- We need 30 a year of the part that closes a truck's battery bay from above and carries the battery's connector.
- Datum: x = 0 on the bulkhead's rear face, y = 0 on the truck's centreline, left negative; heights from the floor.
- It fits between the bulkhead, a back plate at x = 295 and side plates at y = -715 and 715, all of structural steel. Its underside is at 1,000.
- The battery slides in from the left below it; its caps reach 886.
- Connector: 96 x 160 x 50 deep, 1.7 kg, hung underneath at (90, -530), its length across the truck. Two M6 x 16 screws from below, 120 apart along x, pass ears 8 thick.
- Two 22 mm cables leave the connector's inner end and go up through this part in a bought grommet: hole 120, groove 10 wide.
- Parting the connector by hand pulls with up to 200 N.
- Indoors, dusty.

This is a flat S355 plate, 295 x 1,430, cut to fill the bay so that all four edges can be welded.

The grommet's groove sets the thickness at 10 mm. That also suits the connector: its M6 screws have 8 mm left after the ears, and the plate can be tapped directly, with no nuts to hold above it. The hanging connector ends at 950, 64 mm above the battery's caps.

The cable hole is centred at (90, -380), in line with the connector. Its edge starts 10 mm beyond the connector's inner end, so the stiff cables have the hole's full width in which to turn upwards. A pull of 200 N is small for a plate held on four sides.

CAD program (FreeCAD, mm):

```python
"""Battery roof. The bulkhead's rear face, the brief's x = 0, is at x = 520 here; z = 0 is the underside, 1,000 above the floor."""

import FreeCAD as App
import Part
from FreeCAD import Vector

SIDE_Y = 730
SIDE_T = 15
INSIDE_Y = SIDE_Y - SIDE_T
BACK_X, BULKHEAD_X, BULKHEAD_T = 815, 505, 15
CELL_X = BULKHEAD_X + BULKHEAD_T
ROOF_T = 10
BATTERY_PLUG_AT = (610, -530)
ROOF_HOLE = (610, -380)
PLUG_EARS = 60
PORT_D = 120


def holes(d, spots):
    return [Part.makeCylinder(d / 2, ROOF_T + 2, Vector(x, y, -1)) for x, y in spots]


def slab(x0, x1, y0, y1, thick):
    return Part.makeBox(x1 - x0, y1 - y0, thick, Vector(x0, y0, 0))


plate = slab(CELL_X, BACK_X, -INSIDE_Y, INSIDE_Y, ROOF_T)
plate = plate.cut(holes(PORT_D, [ROOF_HOLE]))
plate = plate.cut(holes(6, [(BATTERY_PLUG_AT[0] + d, BATTERY_PLUG_AT[1]) for d in (-PLUG_EARS, PLUG_EARS)]))

result = plate
Part.show(result)
```
